We need a bearing between a steel ball and its housing, in a ball joint greased once for life on a car's suspension. It must leave no play, although the gap along the axis varies by 0.15 mm either way and nobody sorts parts.

Heights are from the ball's centre, positive towards the stud. The ball is 18 mm, with a small flat 8.5 mm below the centre, about 6 mm across. The housing has a 20 mm bore below the centre and a 10 mm radius spherical shoulder above it, which ends in a 16.4 mm mouth at +5.7 mm. A steel disc closes the bottom, with its inner face at -9.2 mm. Bearing and ball go in together from below. The stud's 10 mm neck tilts 25 degrees every way.

Loads are 2.5 kN sideways and, briefly, 2 kN along the stud. Quantity: 100,000 a year.

Acetal slides well on greased steel and can be moulded in one piece. The cup is about 1 mm thick. Sideways load spreads over a shadow of about 152 mm², slits and grooves taken off, a mean of 16 MPa.

Six 1 mm slits part the lip into fingers. They are moulded straight, which avoids an undercut, and the housing's shoulder bends them over the ball to the shape given here. That takes 8.4 mm off the lip's outer girth, more than six 1 mm slits can give, so in the mould each slit widens from 1 mm at its root to 2.5 mm at the tip.

Six pips fill the last 0.8 mm to the disc. They are moulded 0.4 mm higher and crushed at closing, which absorbs the scatter and presses the ball into the fingers. At 2.9 mm diameter they cover 40 mm², so a 2 kN push gives 50 MPa. The material bears this only briefly, and its preload will fade with age.

A 20.1 mm base is a press fit, so the cup cannot follow the ball. Grease sits in a 13 mm opening below the ball, wide enough that the flat's edge never runs onto the bearing face. Grooves 0.2 mm deep lead from it to the slits.

The model, in CadQuery:

```python
"""Seat."""

import cadquery as cq
from math import asin, cos, radians, sin, sqrt, tan

BALL_D = 18
TILT = 25  # the stud's tilt, and the flare of the cup's mouth, which clears the neck
CAP_Z = -9.2
SEAT_D, SEAT_TOP, SEAT_MOUTH_D, POCKET_D = 20, 5, 16.1, 13  # the pocket holds grease
LAND_D, LAND_TOP, LAND_LEAD = 20.1, -5, 0.5  # a press fit in the bore, which keeps the seat from moving with the ball
SLITS, SLIT_W, DRAFT = 6, 1, 0.5  # they part the lip into fingers, which the housing's shoulder closes over the ball
CHANNEL = 0.2  # depth of the grooves that lead grease from the pocket to the slits
PIPS, PIPS_D, PIP_D, PIP_H = 6, 16.5, 2.9, 0.8  # crushed by the cap, they set the preload, and carry the ball's thrust into the cap
PRELOAD = 0.005  # the socket's wall gives about this far once the seat has settled
SOCKET_R, BORE_R, SEAT_Z = BALL_D / 2 - PRELOAD, SEAT_D / 2, CAP_Z + PIP_H


def seat_outside():
    lip = (sqrt(BORE_R**2 - SEAT_TOP**2), SEAT_TOP)
    half_angle = asin(SEAT_TOP / BORE_R) / 2
    return (
        cq.Workplane("XZ")
        .moveTo(0, SEAT_TOP)
        .lineTo(0, SEAT_Z)
        .lineTo(LAND_D / 2, SEAT_Z)
        .lineTo(LAND_D / 2, LAND_TOP)
        .lineTo(BORE_R, LAND_TOP + LAND_LEAD)
        .lineTo(BORE_R, 0)
        .threePointArc((BORE_R * cos(half_angle), BORE_R * sin(half_angle)), lip)
        .close()
        .revolve(360, (0, 0, 0), (0, 1, 0))
    )


pip_h = PIP_H

# Socket, grease pocket, and a mouth that clears the tilted neck
pocket = (POCKET_D / 2, -sqrt(SOCKET_R**2 - POCKET_D**2 / 4))
mouth = (SEAT_MOUTH_D / 2, sqrt(SOCKET_R**2 - SEAT_MOUTH_D**2 / 4))
socket = (
    cq.Workplane("XZ")
    .moveTo(0, SEAT_Z)
    .lineTo(POCKET_D / 2, SEAT_Z)
    .lineTo(*pocket)
    .threePointArc((SOCKET_R, 0), mouth)
    .lineTo(mouth[0] + (SEAT_TOP - mouth[1]) * tan(radians(TILT)), SEAT_TOP)
    .lineTo(0, SEAT_TOP)
    .close()
    .revolve(360, (0, 0, 0), (0, 1, 0))
)
seat = seat_outside().cut(socket)

# Slits above the equator, and grease grooves in line with them below it
slits = (
    cq.Workplane("XY")
    .polarArray(BALL_D / 2, 180 / SLITS, 360, SLITS)
    .rect(BALL_D / 2, SLIT_W)
    .extrude(SEAT_TOP, taper=-DRAFT)
)
seat = seat.cut(slits)
groove = cq.Workplane("XZ").circle(SOCKET_R + CHANNEL).extrude(SLIT_W / 2, both=True)
for i in range(SLITS // 2):
    seat = seat.cut(groove.rotate((0, 0, 0), (0, 0, 1), (i + 0.5) * 360 / SLITS))

# A pip under each finger; it keeps its volume as it is crushed
pips = (
    cq.Workplane("XY", origin=(0, 0, SEAT_Z))
    .polarArray(PIPS_D / 2, 0, 360, PIPS)
    .circle(PIP_D / 2 * sqrt(PIP_H / pip_h))
    .extrude(-pip_h)
)
seat = seat.union(pips)

result = seat
```
